An aircraft's propeller motor sits inside the front of a tubular boom and needs a piece that holds it there. Measured forward from the motor's mounting face, the boom ends at 7 mm; its seat is 23 mm in bore and it is 26 mm outside. Behind the seat, a 22.2 mm bore centres the motor's 22 mm case. One 2.7 mm hole through its wall lies at 3.5 mm. The motor has four M2 threads, 4.5 mm deep, on a 15 mm circle, and a 4 mm shaft. A turning collar of 14 mm diameter begins at 12 mm. The propeller pulls forward with 19 N and the motor reacts with up to 0.33 N m. The aircraft tends to be tail-heavy, so weight here is welcome. The motor must come out for service. The yearly need is 60.

Since weight at the nose is useful, I turn this from brass. It comes to about 33 g, three times what aluminium would weigh, and brass turns and taps cleanly. It is then copper-plated.

A 22.92 mm spigot, 7 mm long, fits the boom's seat, and a 25 mm flange stops on the boom's end. The flange is 4 mm thick, which leaves 1 mm to the turning collar. A 6 mm bore clears the shaft.

Four M2 × 8 screws sink 6 mm into the front, so nothing stands out toward the collar, and reach 3 mm into the motor. Their holes are 2.4 mm, which lets the motor find its own centre before they are tightened.

One M2.5 screw through the boom's wall holds the mount. Thrust of 19 N and 29 N from the torque add up to 35 N, or 10 MPa in the screw. Nothing else keeps the motor and its propeller in the boom, and vibration loosens a dry screw, so this one and the four M2 screws get a low-strength thread locker for small screws, which a key still undoes. Undo the M2.5 screw, and motor and mount slide out together.

CAD program (FreeCAD, mm):

```python
"""Motor mount."""

import math

import FreeCAD as App
import Part
from FreeCAD import Vector

BOOM_D = 25
BOOM_WALL = 1
BOOM_FRONT = 76
COWL_D = 26
MOUNT_FLANGE, MOUNT_SPIGOT, MOUNT_CHAMFER, MOUNT_BORE, MOUNT_SINK = 4, 7, 1.5, 6, 6
MOTOR_PCD = 15
MOTOR_FACE = BOOM_FRONT - MOUNT_SPIGOT
MOUNT_SCREW_AT = BOOM_FRONT - MOUNT_SPIGOT / 2
MOTOR_BOLT_CLEAR, MOTOR_BOLT_HEAD = 2.4, 4.4


def turned(profile):
    """A round piece from its (radius, z) outline."""
    points = [Vector(r, 0, z) for r, z in profile]
    face = Part.Face(Part.makePolygon(points + points[:1]))
    return face.revolve(Vector(0, 0, 0), Vector(0, 0, 1), 360)


MOTOR_BOLTS = [(MOTOR_PCD / 2 * math.cos(a), MOTOR_PCD / 2 * math.sin(a)) for a in (math.radians(45 + 90 * k) for k in range(4))]
SPIGOT_R = BOOM_D / 2 - BOOM_WALL - 0.04
MOUNT_L = MOUNT_SPIGOT + MOUNT_FLANGE
MOUNT_OUTLINE = [(SPIGOT_R - 0.5, 0), (SPIGOT_R, 0.5), (SPIGOT_R, MOUNT_SPIGOT), (BOOM_D / 2, MOUNT_SPIGOT), (BOOM_D / 2, MOUNT_L - MOUNT_CHAMFER), (BOOM_D / 2 - MOUNT_CHAMFER, MOUNT_L)]

part = turned([(MOUNT_BORE / 2, 0), *MOUNT_OUTLINE, (MOUNT_BORE / 2, MOUNT_L)])
for x, y in MOTOR_BOLTS:
    # M2 cap screws
    part = part.cut(Part.makeCylinder(MOTOR_BOLT_CLEAR / 2, MOUNT_L + 2, Vector(x, y, -1)))
    part = part.cut(Part.makeCylinder(MOTOR_BOLT_HEAD / 2, MOUNT_SINK + 1, Vector(x, y, MOUNT_L - MOUNT_SINK)))
# M2.5
part = part.cut(Part.makeCylinder(1.25, COWL_D, Vector(-COWL_D, 0, MOUNT_SCREW_AT - MOTOR_FACE), Vector(1, 0, 0)))

result = part
Part.show(result)
```
